A high-vacuum pump is emptied through a side connection on its neck before it starts. This part is that connection.

- The neck is a 304L tube, 88.9 mm outside with a 2 mm wall. It has a radial hole of 25.6 mm. Measure from the neck's axis.
- A copper disc 76 mm across is later lowered through the neck, past this part.
- The outer end takes a standard KF25 clamp and centring ring: rim 40 mm, clamp flank 15°, recess 26.2 mm.
- The seal face may lie at most 90 mm from the axis.
- Clamp and tools need 25 mm of free length outside the neck.
- Clear bore: at least 20 mm.
- Vacuum inside to 10⁻⁷ mbar, atmosphere outside.
- 400 a year.

The port has to weld to a 304L neck without a leak, so it is 304L too, turned in one piece from bar. That leaves a single joint to weld.

The tube is 25.4 mm outside, a slip fit in the 25.6 mm hole. Its 22 mm bore leaves a 1.7 mm wall, close to the neck's 2 mm, so both edges melt evenly.

The length is 39.5 mm. With the seal face at 78.5 mm from the axis, the inner end lies at 39 mm. The neck's inner wall is 40.5 mm out at the sides of the tube, so a square-cut end reaches through all round and needs no saddle cut. The 76 mm disc still passes with 1 mm to spare. About 29 mm of plain tube remains between neck and clamp flank.

Rim, recess and bore mouth have 0.3 mm chamfers. The weld end stays sharp.

CAD program (FreeCAD, mm):

```python
"""Roughing port, along z. Its inner end is at z = 0, which lies 39 mm from the neck's axis."""

from math import radians, tan

import FreeCAD as App
import Part
from FreeCAD import Vector

KF_RIM = 3
KF_BACK = 15
KF_RECESS = 2.5
KF_EDGE = 0.3
KF25 = (40, 26.2, 25.4, 22, 39.5)


def rod(d, z0, z1):
    return Part.makeCylinder(d / 2, z1 - z0, Vector(0, 0, z0))


def bevel(part, size, *rims):
    """Chamfers the round edges at (diameter, z) on the axis."""
    circles = [e for e in part.Edges if isinstance(e.Curve, Part.Circle)]
    edges = [
        e for e in circles
        if any(abs(2 * e.Curve.Radius - d) + (e.Curve.Center - Vector(0, 0, z)).Length < 1e-3 for d, z in rims)
    ]
    return part.makeChamfer(size, edges)


def make_kf_port(flange, recess, tube, inside, length):
    rim = length - KF_RIM
    root = rim - (flange - tube) / 2 * tan(radians(KF_BACK))
    back = Part.makeCone(tube / 2, flange / 2, rim - root, Vector(0, 0, root))
    p = rod(tube, 0, root).multiFuse([back, rod(flange, rim, length)])
    p = p.cut(rod(inside, 0, length))
    p = p.cut(rod(recess, length - KF_RECESS, length))
    return bevel(p, KF_EDGE, (flange, rim), (flange, length), (recess, length), (inside, length - KF_RECESS))


result = make_kf_port(*KF25)
Part.show(result)
```
